- One of two eyes in the orange face of a small robot; people should see where it looks from about 3 m.
- It sits in a round blind pocket, 16 mm across and 4.8 mm deep, with a 0.5 mm chamfer at its mouth. The datum is the pocket's axis, at its floor.
- A 5 mm hole in the middle of that floor opens into the dark, hollow head.
- The two pockets' axes are 25.6 mm apart.
- It may stand up to 2 mm out of the face.
- No load; it is touched now and then, and must not fall out. Indoor use.
- 100 a year.

Contrast does the work here: a white ring round a dark pupil, in an orange face. The head's inside is dark already, so the pupil is simply an open 4.2 mm hole over the one in the pocket's floor, and needs no second colour.

The ring is white PLA, 15.6 mm across, which leaves 0.2 mm a side for glue. It is 6 mm long and stands 1.2 mm out of the face. Its front is a cup that narrows from 12.6 to 9.6 mm over 3.2 mm of depth, so that the rim throws a shadow round the pupil. From there the floor falls another 0.6 mm to the hole.

That floor is nearly flat, and ordinary layers would show on it as steps. I print it cup up in 0.1 mm layers. A 0.5 mm chamfer round the back edge leads it into the pocket.

The part in CadQuery (millimetres):

```python
"""Eye."""

import cadquery as cq

LEAD_IN = 0.5
EYE_D = 15.6
EYE_PROUD = 1.2
EYE_SUNK = 4.8
EYE_CUP_D = 12.6
EYE_FLOOR_D = 9.6
EYE_CUP = 3.2
PUPIL_D = 4.2


def make_eye():
    high, r = EYE_SUNK + EYE_PROUD, EYE_D / 2
    return (
        cq.Workplane("XZ")
        .polyline([
            (PUPIL_D / 2, 0),
            (r - LEAD_IN, 0),
            (r, LEAD_IN),
            (r, high - 0.4),
            (r - 0.4, high),
            (EYE_CUP_D / 2, high),
            (EYE_FLOOR_D / 2, high - EYE_CUP),
            (PUPIL_D / 2, high - EYE_CUP - 0.6),
        ])
        .close()
        .revolve(360, (0, 0), (0, 1))
    )


result = make_eye()
```
